- Two of these join a robot's rocking cross shaft to the sheet-metal frame of its rear castor, one on each side.
- Datum: the shaft's axis, with angles from the direction of its key.
- Shaft: 16 mm, with a key 5 mm wide and 12 mm long, centred in the lever's thickness.
- Castor frame: a flat wall against the lever's inner face, with two M5 threads 37 and 67 mm from the axis, both at 159.2°.
- The robot's floor plate is 27.5 mm below the axis; the lever rocks 3° each way.
- Load: the castor pushes up with 80 N, up to 113 mm from the axis; one lever may take nearly all of it.
- It must not wander along the shaft.
- Environment: indoors, gritty.
- Yearly need: 80.

The worst moment is 80 N x 0.113 m = 9 N m. At the shaft it passes through the key. The 12 mm key has 7 mm of straight flank and stands 2 mm into the lever, so the pressure is 9,000/8/14 = 80 MPa, which 6061-T6 takes easily.

I mill the lever from flat bar, ream the bore and broach the keyway. A thickness of 14 mm covers the whole key. The hub's radius is 16 mm, which leaves 5.7 mm behind the keyway and 11.5 mm above the floor plate.

From the hub the outline tapers along straight tangents to an 8 mm radius round the outer screw. The two screws stand 30 mm apart, and the outer one sees about 80 x 76/30 = 200 N.

An M4 set screw in the hub's rim stops the lever from sliding along the shaft. The bore is chamfered on both faces, and the plain flat outline serves on either side of the robot.

The model, in OpenSCAD:

```openscad
// Rocker lever.

$fn = 96;

eps = 0.01;
FAR = 600;

CLEAR_5 = 5.5;
LEAD_IN = 0.5;
WHEEL_D = 120;
AXLE_Z = WHEEL_D / 2;
KEY = 5;
KEYWAY_HUB = 2.3;
PIVOT_X = 90;
PIVOT_Z = 46;
AXLE_RISE = atan2(AXLE_Z - PIVOT_Z, PIVOT_X);
PIVOT_D = 16;
// the two levers from the shaft to the castor
LEVER_T = 14;
LEVER_HUB_R = 16;
LEVER_END_R = 8;
LEVER_RISE = 12;
LEVER_HOLES = [37, 67];
LEVER_ANGLE = 180 - AXLE_RISE - LEVER_RISE;  // from the keyways, which face the axle

module bore(d, depth = FAR) {
    translate([0, 0, -depth])
        cylinder(d = d, h = depth + eps);
}

module lead_in(d, size = LEAD_IN) {
    translate([0, 0, -size])
        cylinder(r1 = d / 2, r2 = d / 2 + size + eps, h = size + eps);
}

// Two circles along x and the web between them.
module link_outline(radius, reach, end_radius) {
    hull() {
        circle(radius);
        translate([reach, 0])
            circle(end_radius);
    }
}

// H7 with a keyway to DIN 6885 toward +x, from z = 0 up.
module keyed_bore(length, d) {
    translate([0, 0, -eps]) {
        cylinder(d = d, h = length + 2 * eps);
        translate([0, -KEY / 2, 0])
            cube([d / 2 + KEYWAY_HUB, KEY, length + 2 * eps]);
        cylinder(r1 = d / 2 + LEAD_IN + eps, r2 = d / 2, h = LEAD_IN + eps);
    }
}

module lever_outline() {
    rotate(LEVER_ANGLE)
        link_outline(LEVER_HUB_R, LEVER_HOLES[1], LEVER_END_R);
}

module lever_set_screw() {
    rotate(60)
        translate([LEVER_HUB_R, 0, LEVER_T / 2])
            rotate([0, 90, 0])
                children();
}

difference() {
    linear_extrude(LEVER_T)
        lever_outline();
    keyed_bore(LEVER_T, PIVOT_D);
    translate([0, 0, LEVER_T]) {
        lead_in(PIVOT_D);
        rotate(LEVER_ANGLE)
            for (r = LEVER_HOLES)
                translate([r, 0, 0])
                    bore(CLEAR_5);
    }
    lever_set_screw()
        bore(4, LEVER_HUB_R);
}
```
